- Closes the lower end of a lamp's ball head and joins the head to a tripod.
- Datum: the housing's lower face, 25.5 mm across. The housing is threaded M16 × 1 for 7.5 mm above it.
- A locking wedge slides across the plug's upper end, which must lie 6 mm above the datum.
- The lock pushes the plug down with about 300 N.
- From below comes a 1/4-20 UNC tripod stud projecting 4.9 mm. It must not reach the wedge. The tripod's flat top is 27 mm across.
- The plug must be tightened from below, and its rim is seen.
- 200,000 a year; dry rooms.

Two coaxial threads and a flat sliding face make this a turned piece. It is aluminium 6061, anodised black to match a visible housing.

A flange 1.5 mm thick and 25.5 mm across continues the housing's outline and seats on its lower face. Above it, a relief 1.6 mm wide and 14.4 mm across lets the M16 × 1 thread run out, so that the flange closes fully. Nearly four full turns remain to carry the 300 N.

The 1/4-20 thread runs right through, 7.5 mm in all. The tripod's stud ends 2.6 mm short of the wedge.

Two 2.5 mm holes, 20 mm apart in the flange, take a pin spanner. They lie outside the M16 thread and don't cut into the sliding face.

CAD program (FreeCAD, mm):

```python
"""Base plug."""

import FreeCAD as App
import Part
from FreeCAD import Vector

UNC_D = 6.35
HEAD_D = 25.5
EDGE = 0.3
FLANGE_H = 1.5
SPANNER_D, SPANNER_SPAN = 2.5, 20  # holes for a pin spanner
PLUG_M = 16
PLUG_L = 6
RELIEF_D = 14.4
RELIEF_W = 1.6

r, m = HEAD_D / 2, PLUG_M / 2
profile = [
    (0, -FLANGE_H), (r - EDGE, -FLANGE_H), (r, EDGE - FLANGE_H), (r, -EDGE), (r - EDGE, 0),
    (RELIEF_D / 2, 0), (RELIEF_D / 2, RELIEF_W), (m, RELIEF_W),
    (m, PLUG_L - 0.7), (m - 0.7, PLUG_L), (0, PLUG_L),
]
wire = Part.makePolygon([Vector(x, 0, z) for x, z in profile + profile[:1]])
plug = Part.Face(wire).revolve(Vector(0, 0, 0), Vector(0, 0, 1), 360)

holes = [
    Part.makeCylinder(d / 2, FLANGE_H + PLUG_L + 2, Vector(x, 0, -FLANGE_H - 1))
    for d, x in [
        (UNC_D, 0),  # 1/4-20 UNC
        (SPANNER_D, -SPANNER_SPAN / 2),
        (SPANNER_D, SPANNER_SPAN / 2),
    ]
]

result = plug.cut(holes)
Part.show(result)
```
